To zero a robot's wrist joint, a sprung feeler on the wrist seeks a mark on the aluminium forearm, 150 mm from the joint's axis, and this part is that mark. It sits on a 30 mm spot face with a reamed 8 mm hole through the 10 mm wall; the feeler is 3 mm across with a 45° tip that ends in a 1 mm flat, points square at the hole's centre, moves across it at right angles to the line to the joint, and rests 5 mm off the face. The joint is first set by eye to within 3°, the area is hosed down, and 300 are needed a year.

A mark cut straight into soft aluminium would wear under the feeler and fill with paint. A separate stud in stainless 303 stays bare in the wet, and this grade turns and mills cleanly.

The shank is 8 mm long and 0.04 mm over the hole's size, so it presses in and needs no thread, and can be turned to line up the notch before pressing. The head is 4 mm high, which leaves the resting feeler 1 mm clear when the joint moves.

Three degrees at 150 mm is 8 mm, so a 24 mm head gives the feeler metal to slide on wherever the search starts. The notch is a 90° V, 1.5 mm deep, right across the head. Its flanks match the feeler's 45° tip, which centres between them without touching the bottom. A misplacement of 0.1 mm there is only 0.04° at the joint.

The part in CadQuery (millimetres):

```python
"""Notch stud."""

import cadquery as cq

LEAD_IN = 0.6
TIGHT = 0.04
NOTCH = 1.5

NOTCH_STUD, NOTCH_SHANK = (24, 4), (8, 8)  # the bright stud that the wrist's feeler seeks: head and shank, each across and long
STUD_PROFILE = [(0, -NOTCH_SHANK[1]), (NOTCH_SHANK[0] / 2 - LEAD_IN, -NOTCH_SHANK[1]), ((NOTCH_SHANK[0] + TIGHT) / 2, LEAD_IN - NOTCH_SHANK[1]), ((NOTCH_SHANK[0] + TIGHT) / 2, 0),
                (NOTCH_STUD[0] / 2, 0), (NOTCH_STUD[0] / 2, NOTCH_STUD[1] - LEAD_IN), (NOTCH_STUD[0] / 2 - LEAD_IN, NOTCH_STUD[1]), (0, NOTCH_STUD[1])]

# A V of 90 degrees in the top face, along x.
STUD_NOTCH = (
    cq.Workplane("YZ", origin=(0, 0, NOTCH_STUD[1]))
    .polyline([(0, -NOTCH), (2 * NOTCH, NOTCH), (-2 * NOTCH, NOTCH)])
    .close()
    .extrude(NOTCH_STUD[0] / 2 + 1, both=True)
)

stud = (
    cq.Workplane("XZ")
    .polyline(STUD_PROFILE)
    .close()
    .revolve(360, (0, 0, 0), (0, 1, 0))
    .cut(STUD_NOTCH)
)

result = stud
```
